A machine's control pendant hangs from a swinging arm, whose upper half is an inverted steel channel 110 mm wide with 4 mm legs ending 62 mm below its top; this part extends one leg downward, so that a strip can close the section from below. The channel runs 1,760 mm out from the flat face of a hub, which reaches 660 mm down from the channel's top, and at the outer end an 88.9 mm tube, centred 60 mm below that top, enters the arm for 300 mm. The hanging weight bends the arm by an estimated 2.5 kN·m at the hub; the part works indoors, in view, and 12 are needed a year.

At the outer end the plate is 60 mm deep, so its lower edge lies 122 mm below the channel's top. The tube ends 104 mm down, which leaves 18 mm for the closing strip and some air.

That depth would be strong enough all the way. A closed section of 110 × 122 × 4 mm has a modulus of 66,000 mm³, so 2.5 kN·m gives 38 MPa. But a long arm with a weight at its end needs stiffness at the root. From 820 mm out, the lower edge therefore slopes down to a depth of 268 mm at the hub. The section there is 330 mm deep, with 11 times the second moment of area and a long seam on the hub's face.

The plate is 4 mm S235, as thick as the channel's leg, so the butt weld can be ground flush. It is laser-cut and flat, so one shape serves either side.

The part in CadQuery (millimetres):

```python
"""Arm cheek. Butt-welded under a leg of the channel, and ground flush.

x runs outward from the hub's axis, and the hub's face is at x = 80; z runs up from the floor, and the channel's top is at z = 3400.
"""

import cadquery as cq

HUB_W = 160
ARM_T = 4
ARM_SEAM = 60
ARM_SOLE = [(HUB_W / 2, 3070), (900, 3278), (1840, 3278)]

top = ARM_SOLE[1][1] + ARM_SEAM
cheek = (
    cq.Workplane("XZ")
    .polyline([*ARM_SOLE, (ARM_SOLE[-1][0], top), (ARM_SOLE[0][0], top)])
    .close()
    .extrude(ARM_T / 2, both=True)
)

result = cheek
```
